- Job: opens and shuts a 50 mm waterway by a quarter turn, in a valve for water and dilute chemicals.
- Datum: the centre of the chamber, which is 81 mm across there.
- Two soft seats, 50 mm bore and 63.6 mm outside, stand with their fronts 25 mm from the centre on either side. They will be cut to the ball's radius.
- A stem drives it from above. The stem's tongue is 12 mm wide and 39 mm long, and reaches down to 28.5 mm; the stem's head, 32 mm across, begins at 35 mm.
- When shut, the ball must be free to move along the pipe onto the downstream seat, and must slide over the tongue at assembly.
- Loads: 10 bar when shut; 65 N m from the stem if it sticks.
- Metal may not touch the liquid.
- 5,000 a year.

The radius comes from sealing when shut. At 39.5 mm the rounded mouth of the bore ends 42.5 degrees from its axis and the seats start 39.3 degrees from the pipe's, which leaves 8 degrees of sphere on the seat beside the bore. A 72 mm ball would leave none.

PVC meets the chemicals. The wall is up to 14.5 mm, too thick to mould without voids, so the ball is turned from tube, the whole sphere in one pass. Mouths are rounded 1 mm to spare the seats.

A flat at 34.5 mm clears the stem's head. The slot across it is 12.2 mm wide, and its floor at 28 mm leaves 3 mm over the waterway. It runs square to the bore and is open at both ends, so it lies along the pipe when shut and lets the ball float. At 65 N m the tongue's tips press on it with about 47 MPa, near what PVC bears, so a ball that has jammed needs inspecting.

CAD program (CadQuery, mm):

```python
"""Ball, shut, with its bore along Z, the pipe along X and the stem toward +Y."""

import cadquery as cq

BORE_R = 25
BALL_R = 39.5
MOUTH_R = 1
BALL_FLAT = 34.5
SLOT_FLOOR = 28
TONGUE = 12
LOW = (True, False, True)

bore = cq.Workplane("XY").circle(BORE_R).extrude(BALL_R, both=True)
flat = cq.Workplane("XY", origin=(0, BALL_FLAT, 0)).box(
    2 * BALL_R, 10, 2 * BALL_R, centered=LOW
)
slot = cq.Workplane("XY", origin=(0, SLOT_FLOOR, 0)).box(
    2 * BALL_R, BALL_FLAT - SLOT_FLOOR, TONGUE + 0.2, centered=LOW
)

ball = (
    cq.Workplane("XY")
    .sphere(BALL_R)
    .cut(bore)
    .edges(">Z or <Z")
    .fillet(MOUTH_R)
    .cut(flat)
    .cut(slot)
)

result = ball
```
